A breaker's main shaft works three poles at once, each through an insulating link. Every link is held between two arms on the shaft, and this part is one such arm.

- Shaft: round alloy steel bar, 25 mm, without flats or keys at this place.
- Link pin: 10 mm, parallel to the shaft and 40 mm from its axis.
- The link's eye is 33.4 mm wide and runs between the two arms, which stand 34 mm apart.
- All six arms must point the same way, so that the poles close together.
- Motion: 45° to close, up to 48° at the stop, 10,000 times.
- Load: the contact spring's 2,000 N, reduced by a bell crank of 40 and 72 mm, gives 1.1 kN in the link, shared by two arms.
- Dry SF6, no maintenance.

The yearly need is 18,000.

Each arm carries half of 2,000 x 40/72, which is 556 N. A flat plate does that, and two of them hold the pin on both sides of the link so that it isn't bent from one end.

The plate is 4 mm S355. The pin bears on it with 556 / (10 x 4) = 14 MPa. If the link stood square to the arm, the worst case, the bending moment would be 556 x 40 = 22 N m; across the shaft's bore that gives 28 MPa, without counting on the weld.

The hub has a radius of 20 mm, which leaves 7.5 mm round the shaft for a weld all round. The outline runs straight to a 12 mm radius at the pin.

The shaft has no key, so the bore is plain and the welding jig sets the direction of all six arms. Both bores are reamed, since laser-cut holes are too rough for the pin and too loose for alignment. Laser cutting needs no tool, and zinc goes on after welding.

The model, in CadQuery:

```python
"""Main crank."""

import math
import cadquery as cq


def polar(radius, angle, at=(0, 0)):
    return at[0] + radius * math.cos(math.radians(angle)), at[1] + radius * math.sin(math.radians(angle))


CHEEK_T = 4
MAIN_CRANK = 40
CRANK_HUB_R = 20
PIVOT_R = 12
MAIN_D = 25
PIVOT_D = 10

# Two round ends and the tangent web between them.
flare = math.degrees(math.acos((CRANK_HUB_R - PIVOT_R) / MAIN_CRANK))
pivot = (MAIN_CRANK, 0)

result = (
    cq.Workplane("XY")
    .moveTo(*polar(CRANK_HUB_R, -flare))
    .lineTo(*polar(PIVOT_R, -flare, pivot))
    .threePointArc(polar(PIVOT_R, 0, pivot), polar(PIVOT_R, flare, pivot))
    .lineTo(*polar(CRANK_HUB_R, flare))
    .threePointArc(polar(CRANK_HUB_R, 180), polar(CRANK_HUB_R, -flare))
    .close()
    .moveTo(0, 0)
    .circle(MAIN_D / 2)
    .moveTo(*pivot)
    .circle(PIVOT_D / 2)
    .extrude(CHEEK_T / 2, both=True)
)
```
